- Encloses the back of a small loudspeaker in a robot's shoulder, so that sound from the rear of the cone doesn't cancel the front.
- Datum: the rear face of the speaker's frame, on its axis. Depths count backward.
- Speaker frame: up to 52 mm square, four holes on a 42 mm square. Screws of 2.9 mm with 5.5 mm heads come from behind, through this part and the frame, into the shoulder's cover.
- Basket: 46.8 mm across at the frame, 44 at 18 deep. The magnet is 40 mm across at most and ends 32 deep.
- A two-core lead, 1.5 mm per core, must leave through the back.
- Room: 60 mm square, 45 mm deep.
- Load: its own weight and vibration. Indoors.
- Needed: 2,000 a year.

It is a closed cup with a rim, which one ABS moulding gives in an open-and-shut mould. The cup is 51.4 mm across at its back and widens by 1° a side toward the mouth, inside and out, so it leaves both mould halves.

The walls and floor are about 2 mm. Inside, the floor lies 35 mm behind the speaker's frame, 3 mm clear of the magnet, and the mouth leaves almost 1 mm round the basket.

The rim is 56 mm square and 2.5 mm thick. Its four 3.2 mm holes sit outside the cup, so a driver reaches the screws from behind and they do not pierce the enclosure. The same screws hold box and speaker.

The lead leaves by a 4 mm hole in the floor, 21 mm off the axis. There it comes out beside the magnet, not behind it. The two cores fill only 3.5 of the hole's 12.6 mm², and sound from the rear of the cone would leak through the other 9. So once the box is screwed on, a dab of hot-melt glue closes the hole round them from behind. The dab stands up to 3 mm high, and the room leaves 8 behind the cup. It also holds the lead, so it must be peeled off before box and speaker are parted.

The part in CadQuery (millimetres):

```python
"""Speaker box. A cup behind the speaker; its origin is the middle of its back."""

import cadquery as cq

DRAFT = 1
SPEAKER_AT = 126
BOX_BACK = 89
SPEAKER_HOLES, BOX_D, BOX_FLANGE, SPEAKER_LEAD_R = 42, 51.4, 56, 21


def post(z, d, length, draft=DRAFT):
    """A drafted boss or core pin: d across at height z, widening upwards."""
    return cq.Workplane("XY", origin=(0, 0, z)).circle(d / 2).extrude(length, taper=-draft)


mouth = SPEAKER_AT - BOX_BACK
box = (
    cq.Workplane("XY", origin=(0, 0, mouth))
    .rect(BOX_FLANGE, BOX_FLANGE)
    .extrude(-2.5)
    .edges("|Z")
    .fillet(6)
    .union(post(0, BOX_D, mouth - 1))
    .cut(post(2, BOX_D - 4, mouth))
    .rarray(SPEAKER_HOLES, SPEAKER_HOLES, 2, 2)
    .hole(3.2)
    # Hot-melt glue closes the lead's hole once the box is screwed on
    .pushPoints([(SPEAKER_LEAD_R, 0)])
    .hole(4)
)

result = box
```
